Please design the plug that closes the service port of a deep-sea robot and arms it. The port is a round pocket in the soft silicone belly, 11 mm across and 7.5 deep. A ring groove, 2.8 wide and 0.8 deep, is centred 4.9 above the mouth.

Datum: the centre of the mouth, z up into the pocket. Five 0.5 mm pins hang from its roof at x = ±1.27 and y = 0 and ±2.54, with (−1.27, −2.54) left empty; their tips are at z = 2.5. The plug carries a bought bridging socket, 5.08 × 7.62 × 5, long side along y, which needs 4 mm of each pin. A recess 8 wide and 1.7 deep runs from the pocket along +y to the flank.

No air may stay inside, as the sea presses with 110 MPa. Headed nylon pins, 1.5 × 4 with a 2.4 × 0.8 head, are in stock. It is opened by hand after dives. Ten a year.

The plug has to keep salt water off live pins, yet come out by hand, so I mould it in silicone right round the socket. The socket's top lies at z = 6.5, which gives the 4 mm of grip. One millimetre of silicone closes over it, so that pulling the plug also pulls the socket off its pins.

A round bead stands 1.1 mm proud and enters the 0.8 mm groove, which squeezes it by 0.3 mm and holds the plug in.

Trapped air would collapse at depth. The plug therefore goes in greased, with a 1.3 mm vent open at x = 4 until clean grease comes out. The 1.5 mm nylon pin then shuts the vent, and its head sits in a notch 1 mm deep.

For removal, a tab 6 wide and 1.5 thick reaches 10 mm from the axis. It lies within the recess, which leaves 1 mm on each side for a fingernail.

CAD program (build123d, mm):

```python
"""Seal plug."""

import functools
from build123d import *

GAP = 2  # silicone between rigid parts
CELL = (85, 28, 8)
CELL_AT = (22, 0, 3)
DECK = CELL_AT[2] + CELL[2] + GAP
PITCH = 2.54  # of the service header's pins
LEAD_D = 0.5
PORT_PINS = {"fused cell": (1, 1), "programming": (1, 0), "supply": (1, -1), "cell thermistor": (-1, 1), "port ground": (-1, 0)}
HEADER = (2 * PITCH, 3 * PITCH, 2.5)
HEADER_TAIL = 1
LINK_H = 5
LINK_ROOF = 1  # the plug closes over the link, and so draws it off the pins
PIN_GRIP = 4
PLUG_D = 11
PLUG_H = 7.5
PLUG_LEAD = 0.5
LINK_TOP = PLUG_H - LINK_ROOF
BEAD_Z = 4.9
BEAD_W = 2.8
BEAD_H = 1.1
PLUG_TAB = (6, 10, 1.5)  # width, reach from the plug's axis and thickness
VENT_X = 4
VENT_D = 1.3
VENT_NOTCH = (2.8, 1)  # width and depth of the notch for the vent pin's head
BOARD_T = 0.8


@functools.cache
def port_pins():
    """The header's five pins, about the port's axis on the belly."""
    with BuildPart(mode=Mode.PRIVATE) as pins:
        with BuildSketch(Plane.XY.offset(LINK_TOP - PIN_GRIP)):
            with Locations(*[(column * PITCH / 2, row * PITCH) for column, row in PORT_PINS.values()]):
                Circle(LEAD_D / 2)
        extrude(amount=DECK + BOARD_T + HEADER_TAIL - (LINK_TOP - PIN_GRIP))
    return pins.part


@functools.cache
def make_arming_link():
    """A socket that bridges the pins "fused cell" and "supply"; its sixth hole is blocked, so it goes on one way only."""
    with BuildPart() as link:
        with Locations((0, 0, LINK_TOP)):
            Box(HEADER[0], HEADER[1], LINK_H, align=(Align.CENTER, Align.CENTER, Align.MAX))
        add(port_pins(), mode=Mode.SUBTRACT)
    return link.part


def beaded(bead, lead=0):
    """The round of the plug, or of its pocket."""
    radius = PLUG_D / 2
    with BuildPart(mode=Mode.PRIVATE) as round_body:
        with BuildSketch(Plane.XZ):
            with BuildLine():
                ring = ThreePointArc((radius, BEAD_Z - BEAD_W / 2), (radius + bead, BEAD_Z), (radius, BEAD_Z + BEAD_W / 2))
                Polyline(ring @ 1, (radius, PLUG_H), (0, PLUG_H), (0, 0), (radius, 0), ring @ 0)
            make_face()
        revolve(axis=Axis.Z)
        if lead:
            chamfer(round_body.edges().group_by(Axis.Z)[-1], lead)
    return round_body.part


@functools.cache
def plug_vent():
    """The way out for air and spare grease, and the notch at its mouth."""
    width, deep = VENT_NOTCH
    with BuildPart(mode=Mode.PRIVATE) as vent:
        with BuildSketch():
            with Locations((VENT_X + width / 2, 0)):
                SlotCenterToCenter(width, width)
        extrude(amount=deep)
        with Locations((VENT_X, 0, 0)):
            Cylinder(VENT_D / 2, PLUG_H, align=(Align.CENTER, Align.CENTER, Align.MIN))
    return vent.part


@functools.cache
def plug_skin():
    width, reach, thick = PLUG_TAB
    with BuildPart(mode=Mode.PRIVATE) as skin:
        add(beaded(BEAD_H, PLUG_LEAD))
        with BuildSketch():
            with Locations((0, reach / 2)):
                SlotOverall(reach, width, rotation=90)
        extrude(amount=thick)
    return skin.part


@functools.cache
def make_seal_plug():
    """Moulded all round the arming link; only the pins pass its roof. It is pressed into the greased pocket with its vent open,
    until grease without bubbles comes out, and then the vent is pinned shut. It is drawn out by its tab, after the pin."""
    with BuildPart() as plug:
        add(plug_skin())
        add([make_arming_link(), port_pins(), plug_vent()], mode=Mode.SUBTRACT)
    return plug.part


result = make_seal_plug()
```
